A small gearmotor has a case in two halves. This is the half on the wheel's side. Datum: the axle line and the joint plane (z = 0), x toward the motor, z toward the wheel.

- Outer face at z = 9.4, against a 1.5 mm plate with an 8.5 mm hole on the axle and a 5 mm hole at x = 11.25.
- Axle journal 5.5 mm; the gear on it, 18.55 mm over its tips, ends at z = 7.7 and needs 0.15 mm of float.
- Fixed 2 mm gear pin at x = 11.25, ending at z = 9.7.
- Two M3 screws at x = 20.6, y ±8.75.
- Motor: front face at x = 26.4, 6 mm boss 1.6 mm high, can 20 mm with flats at z ±7.5.
- A 0.8 mm elastic strap with a 5.4 mm wide window pulls toward +x at x = 30.
- Wheel load up to 15 N at z = 39; the other bearing is at z = −8.3.
- Must open for repair.
- Indoors, greased; 16,000 a year.

The bore takes the most load: 15 × 47.3 / 17.6 = 40 N. In a 1.2 mm wall with its inner boss it would be only 1.55 mm long. A 7.7 mm collar, which also enters the plate's hole, makes it 2.85 mm, for about 3 MPa.

Moulded ABS forms bores, bosses and motor seat in one shot, all drawn along z. The gear pin needs more depth than the wall has, so a 4 mm pip outside covers its blind seat. The boss round that pin is 3.4 mm across, which keeps it 0.28 mm outside the big gear's tips.

The neck closes on the motor's boss. Two crush ribs stand 0.03 mm into the can's flat, so variation in the can is taken up without rattle. The strap's hook is 0.8 mm high, flush with the outer face, so the plate lies flat. Two counterbored screw holes and two peg sockets join the halves and let them be opened.

CAD program (build123d, mm):

```python
"""Outer shell."""

import math
from build123d import *

DRAFT = 1
CORE_DRAFT = 0.6
LEAD_IN = 0.3
FIT = 0.1  # locates moulded pieces
SLIP = 0.1  # lets a gear or the axle turn
SNUG = 0.02  # a seat that the closed case makes
PRESS = 0.03  # a bore is so much smaller than its pin, a crush rib stands so far into its mate
RIB_D = 1  # crush ribs
PIN_D = 2
SCREW_PLAY = 0.2
BOX_NOSE = 11.2
BOX_END = 26
BOX_HEIGHT = 22.6
BOX_HALF = 9.4
BOX_CORNER_R = 4
BOX_EDGE_R = 0.5
BOX_WALL = 1.2
NECK_END = 36.5
NECK_HALF = 8.6
MOTOR_X = 26.4
MOUNT_X = 20.6
MOUNT_PITCH = 17.5
MOUNT_HOLE = 3.1
CASE_SCREW = (1.7, 12)
CASE_SCREW_AT = (23.3, 5.6)
CASE_BOSS_D = 5.2
CASE_COUNTERBORE = (3.5, 1.6)
CASE_PEG = (1.5, 2)
CASE_PEG_AT = (-8.2, 8.2)
CASE_PEG_BOSS_D = 3.5
PIP = (4, 1.5)
OUTER_PIN_BOSS_D = 3.4  # inside the last pinion's roots, so the output gear's teeth pass it when the wheel thrusts outward
COLLAR = (7.7, 1.3)
HOOK = (3.5, 5)
HOOK_X = 30
HOOK_RAMP = 30
JOURNAL_D = 5.5  # its bore has the same draft
MOTOR_RIB_Y = 4.5
GEAR_PIN_LENGTH = 18
GEAR_PIN_Z = -8.3
MODULE = 0.5
PINION_TEETH, WHEEL_TEETH = 15, 30
GEAR_CENTRES = MODULE * (PINION_TEETH + WHEEL_TEETH) / 2
END_FLOAT = 0.15
OUTPUT_Z = (5.3, 7.7)
SPACER_D = 7.5
CAN_D = 20
CAN_FLATS = 15
CAN_WALL = 0.5
FRONT_BOSS = (6, 1.6)


def tan(degrees):
    return math.tan(math.radians(degrees))


def mirrored(points, along=True, across=True):
    """The points with their mirror images: along changes the sign of x, across that of y."""
    return sorted({(sx * x, sy * y) for x, y in points for sx in ((1, -1) if along else (1,)) for sy in ((1, -1) if across else (1,))})


def post(d, start, end, draft=DRAFT):
    """A round boss or core pin along z, d across at its start and drafted toward its end."""
    length = abs(end - start)
    return Solid.make_cone(d / 2, d / 2 - length * tan(draft), length, Plane((0, 0, start), z_dir=(0, 0, end - start)))


def rod(d, start, end):
    return Solid.make_cylinder(d / 2, abs(end - start), Plane.XY.offset(min(start, end)))


def mouth(d, z, way):
    """The lead-in of a hole that runs from z toward way."""
    return Solid.make_cone(d / 2 + LEAD_IN, d / 2 - LEAD_IN, 2 * LEAD_IN, Plane((0, 0, z), z_dir=(0, 0, way)))


def box_body(inset=0):
    """Half of the gear case, or with an inset the room in it."""
    with BuildPart() as box:
        with BuildSketch() as plan:
            with Locations((inset - BOX_NOSE, 0)):
                Rectangle(BOX_NOSE + BOX_END - 2 * inset, BOX_HEIGHT - 2 * inset, align=(Align.MIN, Align.CENTER))
            fillet(plan.vertices().group_by(Axis.X)[0], BOX_CORNER_R - inset)
        extrude(amount=BOX_HALF - inset, taper=CORE_DRAFT)
        if not inset:
            fillet(box.faces().sort_by(Axis.Z)[-1].edges(), BOX_EDGE_R)
    return box.part


def neck_body(d, half, start, end):
    """Half of a flat-sided barrel along x, with drafted ends."""
    with BuildPart() as neck:
        with BuildSketch(Plane.YZ.offset(start)):
            with Locations((0, -d / 2 * tan(DRAFT))):
                Circle(d / 2)
        extrude(amount=end - start)
        with BuildSketch(Plane.XZ):
            with Locations(((start + end) / 2, 0)):
                Trapezoid(end - start, half, 90 - CORE_DRAFT, align=(Align.CENTER, Align.MIN))
        extrude(amount=d, both=True, mode=Mode.INTERSECT)
    return neck.part


def case_half(axle_boss_z, pin_boss_d, pin_boss_z, hook_height, collar=False):
    """What both shells share: case, neck, bosses, the strap's hook, and the seat that closes on the motor's boss and, with two ribs, on its can."""
    roof = BOX_HALF - BOX_WALL
    with BuildPart() as room:
        add(box_body(BOX_WALL))
        for at, d in (((MOUNT_X, MOUNT_PITCH / 2), CASE_BOSS_D), (CASE_SCREW_AT, CASE_BOSS_D), (CASE_PEG_AT, CASE_PEG_BOSS_D)):
            with Locations(*mirrored([at], along=False)):
                add(post(d, roof, 0, CORE_DRAFT), mode=Mode.SUBTRACT)
        add(post(SPACER_D, roof, axle_boss_z), mode=Mode.SUBTRACT)
        with Locations((GEAR_CENTRES, 0)):
            add(post(pin_boss_d, roof, pin_boss_z), mode=Mode.SUBTRACT)
    with BuildPart() as half:
        add(box_body())
        add(neck_body(BOX_HEIGHT - 2 * FIT, NECK_HALF, BOX_END - BOX_WALL, NECK_END))
        with BuildSketch(Plane.XZ):
            Polygon((HOOK_X, NECK_HALF), (HOOK_X + HOOK[0], NECK_HALF), (HOOK_X + HOOK[0] - hook_height / tan(HOOK_RAMP), NECK_HALF + hook_height), (HOOK_X, NECK_HALF + hook_height), align=None)
        extrude(amount=HOOK[1] / 2, both=True)
        add(room.part, mode=Mode.SUBTRACT)
        add(neck_body(CAN_D + 4 * FIT, CAN_FLATS / 2 + FIT, MOTOR_X - FIT, NECK_END + 1), mode=Mode.SUBTRACT)
        with Locations((MOTOR_X, 0)):
            Cylinder((FRONT_BOSS[0] + SNUG) / 2, 2 * FRONT_BOSS[1] + 1, rotation=(0, 90, 0), mode=Mode.SUBTRACT)
        with BuildSketch(Plane.YZ.offset(MOTOR_X + 2 * CAN_WALL)):
            with Locations(*mirrored([(MOTOR_RIB_Y, (CAN_FLATS + RIB_D) / 2 - PRESS)], across=False)):
                Circle(RIB_D / 2)
        extrude(amount=NECK_END - MOTOR_X - 4 * CAN_WALL)
        if collar:
            add(post(COLLAR[0], BOX_HALF, BOX_HALF + COLLAR[1], 3 * DRAFT))
        add(post(JOURNAL_D + SLIP, axle_boss_z, BOX_HALF + COLLAR[1], CORE_DRAFT), mode=Mode.SUBTRACT)
        add(mouth(JOURNAL_D + SLIP, axle_boss_z, 1), mode=Mode.SUBTRACT)
        with Locations(*mirrored([(MOUNT_X, MOUNT_PITCH / 2)], along=False)):
            add(post(MOUNT_HOLE, BOX_HALF, 0, -CORE_DRAFT), mode=Mode.SUBTRACT)
    return half.part


boss = OUTPUT_Z[1] + END_FLOAT
with BuildPart() as shell:
    add(case_half(boss, OUTER_PIN_BOSS_D, boss, BOX_HALF - NECK_HALF, collar=True))
    with Locations((GEAR_CENTRES, 0)):
        add(post(PIP[0], BOX_HALF, BOX_HALF + PIP[1], 3 * DRAFT))
        add(rod(PIN_D + SNUG, boss, GEAR_PIN_Z + GEAR_PIN_LENGTH + LEAD_IN), mode=Mode.SUBTRACT)
        add(mouth(PIN_D + SNUG, boss, 1), mode=Mode.SUBTRACT)
    with Locations(*mirrored([CASE_SCREW_AT], along=False)):
        add(post(CASE_SCREW[0] + SCREW_PLAY, BOX_HALF, 0, -CORE_DRAFT), mode=Mode.SUBTRACT)
        add(rod(CASE_COUNTERBORE[0], BOX_HALF - CASE_COUNTERBORE[1], BOX_HALF), mode=Mode.SUBTRACT)
    with Locations(*mirrored([CASE_PEG_AT], along=False)):
        add(post(CASE_PEG[0] + FIT, 0, 3 * CASE_PEG[1]), mode=Mode.SUBTRACT)

result = shell.part
```
